To recalibrate a pipette, a technician pushes this piece down 2.2 mm with a pin, and it takes a clutch sleeve with it; pushed back, it re-engages the clutch. It has to stay at either end by itself. Heights are from the handle's foot, with the clutch engaged.

The sleeve, 8.92 mm across, turns in use and has a groove 7.7 mm across and 1.4 mm wide, starting at 27.5 mm. A fixed tube of 6.3 mm radius surrounds it, with a front window 6.7 mm wide from 25.4 to 28.8 mm. A 2 mm round peg stands out of the tube's front at 13.2 mm. The handle's wall begins at 8.7 mm radius, and the pin enters at 23.4 mm. It is rarely used but autoclaved often, at 121 °C. We make 20,000 pipettes a year, with one in each.

It needs a spring that keeps its shape through steam, so I make slider, fork and spring as one PEI moulding.

The slider is 7.2 mm wide and 1.5 mm thick, and fits between tube and handle. A 1.8 mm hole takes the pin. The fork is 6.4 mm wide and 1.2 mm thick. It passes through the tube's window and reaches about 0.5 mm into the sleeve's groove, with 0.1 mm to the groove's floor so that the sleeve turns freely. The window's edges stop it at both ends.

Two legs hang down beside the peg. Their round bumps leave 1.3 mm between them, so each leg springs out 0.35 mm to pass the 2 mm peg. The leg is 1.6 mm wide and 7 mm long to the bump: 1.5 × 1.6 × 0.35 / 7² is 1.7% strain, which PEI recovers from. At either end the bumps lie 1.1 mm past the peg's middle and just clear it, so the legs rest unloaded.

The part in CadQuery (millimetres):

```python
"""Calibration switch. A slider with a fork for the sleeve and two sprung legs that click over the tube's peg.

Drawn about the sleeve's axis, with z = 0 at the fork's underside, 27.6 mm above the handle's foot. Sizes that end in _Z are heights above that foot.
"""

import cadquery as cq

STICKER_Z = 22
SLOT_Z = STICKER_Z + 0.3  # calibration slot
TUBE_R = 6.3
FORK_Z, FORK_T, FORK_W, GROOVE_R, SWITCH_TRAVEL = 27.6, 1.2, 6.4, 3.85, 2.2
PEG_Z, PEG_D, SWITCH_T, SWITCH_W, SWITCH_BACK = 13.2, 2, 1.5, 7.2, TUBE_R + 0.1

back, slot, leg, bump = SWITCH_BACK, PEG_D / 2 + 0.1, 1.6, PEG_Z + SWITCH_TRAVEL / 2 - FORK_Z
plate_h = FORK_T - bump - 7

switch = (
    cq.Workplane("XZ", origin=(0, -back, 0))
    .moveTo(0, FORK_T - plate_h / 2)
    .rect(SWITCH_W, plate_h)
    .extrude(SWITCH_T)
    .pushPoints([(slot + leg / 2, bump / 2 - 1.5), (-slot - leg / 2, bump / 2 - 1.5)])
    .rect(leg, -bump)
    .extrude(SWITCH_T)
    .pushPoints([(slot + 0.05, bump), (-slot - 0.05, bump)])
    .circle(0.5)
    .extrude(SWITCH_T)
    .pushPoints([(0, SLOT_Z + SWITCH_TRAVEL / 2 - FORK_Z)])  # a pin goes in here to push it
    .circle(0.9)
    .cutBlind(SWITCH_T)
)

fork = (
    cq.Workplane("XY")
    .moveTo(0, -(back + 2.6) / 2)
    .rect(FORK_W, back - 2.6)
    .extrude(FORK_T)
    .moveTo(0, 0)
    .circle(GROOVE_R + 0.1)
    .cutBlind(FORK_T)
)

result = switch.union(fork)
```
